Design the upper seat of a suspension spring in a small indoor robot. It also carries the rubber stop that ends the wheel's upward travel.

- It slides over a steel rod of 10 mm and bears against the flat underside of a steel deck, which is the datum.
- The spring is 25 mm outside and 20.6 mm inside; its upper end sits 8 mm below the deck. It pushes with 43 N at rest and about 75 N at full travel.
- The rubber stop, 16 mm outside with a 10 mm bore, begins 67.3 mm below the deck. It can pass on 270 N.
- A retaining clip on the rod, 16 mm across, lies 1.8 to 2.8 mm below the deck and must not carry the spring once the deck is on.
- The spring moves past the seat all day, without grease and without noise.
- Quantity: 200 a year.

One turned piece can do both jobs: a flange for the spring and a long sleeve that reaches down to the rubber stop. Acetal runs dry and quietly against spring and rod, and turns cleanly from bar.

The flange is 28 mm across and 8 mm thick, so the whole coil rests on it. The sleeve is 18 mm outside, 1.3 mm clear of the spring all round, and keeps the long spring from buckling. Its bore of 10.2 mm slides on the rod.

At the lower end a 1 mm chamfer leaves a face 16 mm across, the size of the rubber. There 270 N over 119 mm² is 2.3 MPa, little for acetal.

The recess in the top is 18 mm wide and 3 mm deep. Its floor lies 0.2 mm below the clip, so with the deck in place the spring pushes on the deck alone.

CAD program (build123d, mm):

```python
"""Spring seat."""

import math
from build123d import *

PIVOT_Y = -74
PIVOT_Z = 50
BUMP = 10
ROD_Y = 62
ROD_D = 10
TAIL_SEAT = 23
SEAT_D, SEAT_T, SEAT_GUIDE_D, SEAT_BORE, SEAT_RECESS_D, SEAT_RECESS_L = 28, 8, 18, ROD_D + 0.2, 18, 3
BUMP_STOP_D, BUMP_STOP_L = 16, 25
DECK_Z = 191
HANGING = (Align.CENTER, Align.CENTER, Align.MAX)


def cos(degrees):
    return math.cos(math.radians(degrees))


def tan(degrees):
    return math.tan(math.radians(degrees))


def drill(places, d, depth):
    """Holes into the piece that is being built, along -z of each place."""
    with Locations(*places):
        Cylinder(d / 2, depth, align=HANGING, mode=Mode.SUBTRACT)


def outline(*corners):
    """A polygon; a corner with a third number is rounded by that radius."""
    points = [corner[:2] for corner in corners]
    if sum(a[0] * b[1] - a[1] * b[0] for a, b in zip(points, points[1:] + points[:1])) < 0:
        points.reverse()
    with BuildSketch() as shape:
        Polygon(*points, align=None)
        for x, y, radius in (corner for corner in corners if len(corner) > 2):
            fillet(shape.vertices().sort_by_distance((x, y, 0))[0], radius)
    return shape.sketch


def turned(*corners, mode=Mode.ADD):
    """Revolves corners (radius, z) about z."""
    revolve(Plane.XZ * outline(*corners), Axis.Z, mode=mode)


HOME = Location()
ROD_LEVER = ROD_Y - PIVOT_Y
BUMP_Z = PIVOT_Z + TAIL_SEAT / cos(BUMP) + (ROD_LEVER + BUMP_STOP_D / 2) * tan(BUMP)  # foot of the bump stop
SEAT_L = round(DECK_Z - BUMP_Z - BUMP_STOP_L, 1)

bore, guide = SEAT_BORE / 2, SEAT_GUIDE_D / 2
with BuildPart() as seat:
    turned((bore, 0), (SEAT_D / 2, 0), (SEAT_D / 2, -SEAT_T), (guide, -SEAT_T), (guide, 1 - SEAT_L), (guide - 1, -SEAT_L), (bore, -SEAT_L))
    drill([HOME], SEAT_RECESS_D, SEAT_RECESS_L)  # for the E-clip

result = seat.part
```
